- Closes an air cylinder from below and passes air, grease and drained coolant between vise and table.
- Datum: cylinder axis, table face z 0.
- Body: seat 156 mm diameter at z 7; bore 135 mm above it, with a 2 mm lead-in.
- Body drillings that end at the seat: closing air (52.5, 50), opening air (52.5, −50), grease (60.5, −39.5) and (−60.5, 39.5), drain (−72, 0), purge (72, 0), and a 3.5 mm hole for the pin that clocks the cover (−50.9, −50.9).
- Table air holes: closing (52.5, 50), opening (0, −46). Opening air must reach the cylinder from its drilling too.
- Piston at its lowest: flat at z 7 inside 60 mm diameter, rising to z 12 at 116 mm and beyond. It stops here.
- 9 bar, 12.9 kN. Coolant around the edge.
- 600 a year.

Between table and seat there are 7 mm, so the plate is 6.8 mm thick and stands 0.2 mm off the table; the body alone then rests on it. Air alone loads it to 1.24 x 0.9 x 67.5² / 6.8² = 110 MPa, which C45 takes; when the piston stops on it, the table props its middle. It is turned from a sawn disc, then drilled and milled, and nickel plated.

A rim rises into the bore to z 11.7 and carries the O-ring. The dish inside it clears the piston's tapered underside.

Sixteen M5 screws at 72 mm radius share the load at about 810 N each, with low heads sunk in the underside.

Opening air crosses under the O-ring through a 3.3 mm duct drilled in from the edge and plugged there. Small O-rings seal the two air and two grease drillings at the seat, and the two air holes at the table; underneath, the grease holes have M4 threads for a plug or a grease line. Two M5 threads serve as jacks to lift the cover off.

CAD program (build123d, mm):

```python
"""Bottom cover. About the vise's axis and base."""

import math
from build123d import *

ENTRY = 0.5  # chamfer on the plate's upper outer edge
SEAT_Z = 7
MOUTH_L = 2
SMALL_CHAMFER = 0.3
PORT_Y = 50
AIR_X = 52.5
AIR_WAYS = [(AIR_X, s * PORT_Y) for s in (-1, 1)]
AIR_ANGLE = math.degrees(math.atan2(PORT_Y, AIR_X))
DUCT_D, DUCT_Z, DUCT_R = 3.3, 3, 46  # the opening air passes under the cover's ring, by a plugged duct in the cover
BOTTOM_PORTS = [(0, -DUCT_R), AIR_WAYS[1]]
TRANSFER_D = 6.9
TRANSFER_DEPTH = 1.2
RISERS = [(s * 60.5, -s * 39.5) for s in (1, -1)]  # the grease drillings
COVER_D, COVER_Z, SPIGOT_D, SPIGOT_Z = 155.9, 0.2, 134.85, 11.7
COVER_GROOVE_D, COVER_GROOVE_W, COVER_GROOVE_Z, DISH_D, DISH_RIM_D = 132.7, 2, SEAT_Z + MOUTH_L, 100, 122
COVER_R, COVER_SINK_D, COVER_SINK = 72, 9, 3.8


def on_cover(*angles):
    return [(COVER_R * math.cos(math.radians(a)), COVER_R * math.sin(math.radians(a))) for a in angles]


COVER_SCREWS = on_cover(*(quarter + a for quarter in range(0, 360, 90) for a in (-27, -9, 9, 27)))
PURGE, DRAIN, DOWEL = on_cover(0, 180, 225)
JACKS = on_cover(90, 270)  # M5 threads that lift the cover off
DOWEL_D = 3
COVER_TAP = (5, 0.8, 8.5, 10.5)
DUCT_TAP = (4, 0.7, 4.5, 35)
CLEAR = {5: 5.5, 6: 6.6, 10: 11}
POINT = 140  # drills' point angle
DOWN = (Align.CENTER, Align.CENTER, Align.MAX)
CUT = Mode.SUBTRACT


def turned(*outline):
    """A solid of revolution about Z, from (radius, z) corners."""
    with BuildPart() as solid:
        with BuildSketch(Plane.XZ):
            Polygon(*outline, align=None)
        revolve(axis=Axis.Z)
    return solid.part


def point(d):
    return d / 2 / math.tan(math.radians(POINT / 2))


def drilled(d, depth):
    """A blind hole down from z = 0, with the drill's point."""
    return turned((0, 0), (d / 2, 0), (d / 2, -depth), (0, -depth - point(d)))


def on_duct(r):
    """A place on the cover's air duct, facing outward."""
    return Rot(0, 0, -AIR_ANGLE) * Location((r, 0, DUCT_Z), (0, 90, 0))


def underneath(spots, z):
    """Places that face down."""
    return [Location((x, y, z), (180, 0, 0)) for x, y in spots]


DUCT_ENDS = [AIR_WAYS[0], tuple(on_duct(DUCT_R).position)[:2]]
SEAT_RINGS = [*AIR_WAYS, *RISERS]

r, spigot, groove, edge = COVER_D / 2, SPIGOT_D / 2, COVER_GROOVE_D / 2, SMALL_CHAMFER
with BuildPart() as cover:
    add(turned((0, COVER_Z), (r - edge, COVER_Z), (r, COVER_Z + edge), (r, SEAT_Z - ENTRY), (r - ENTRY, SEAT_Z), (spigot, SEAT_Z), (spigot, COVER_GROOVE_Z),
               (groove, COVER_GROOVE_Z), (groove, COVER_GROOVE_Z + COVER_GROOVE_W), (spigot, COVER_GROOVE_Z + COVER_GROOVE_W), (spigot, SPIGOT_Z - edge),
               (spigot - edge, SPIGOT_Z), (DISH_RIM_D / 2, SPIGOT_Z), (DISH_D / 2, SEAT_Z), (0, SEAT_Z)))
    with Locations(*underneath(COVER_SCREWS, COVER_Z)):
        CounterBoreHole(CLEAR[5] / 2, COVER_SINK_D / 2, COVER_SINK, SEAT_Z)
    with BuildSketch():
        with Locations(*BOTTOM_PORTS, *RISERS):
            Circle(DUCT_TAP[0] / 2)  # M4
        with Locations(PURGE, DRAIN, *JACKS):
            Circle(COVER_TAP[0] / 2)  # M5
        with Locations(DOWEL):
            Circle(DOWEL_D / 2)
    extrude(amount=SEAT_Z, mode=CUT)
    with Locations(*[(x, y, SEAT_Z) for x, y in SEAT_RINGS], *underneath(BOTTOM_PORTS, 0)):
        Cylinder(TRANSFER_D / 2, TRANSFER_DEPTH, align=DOWN, mode=CUT)
    with Locations(on_duct(r)):
        Cylinder(DUCT_TAP[0] / 2, DUCT_TAP[2], align=DOWN, mode=CUT)
        Cylinder(DUCT_D / 2, DUCT_TAP[3], align=DOWN, mode=CUT)
    with Locations(*[(x, y, SEAT_Z) for x, y in DUCT_ENDS]):
        add(drilled(DUCT_D, SEAT_Z - DUCT_Z), mode=CUT)

result = cover.part
```
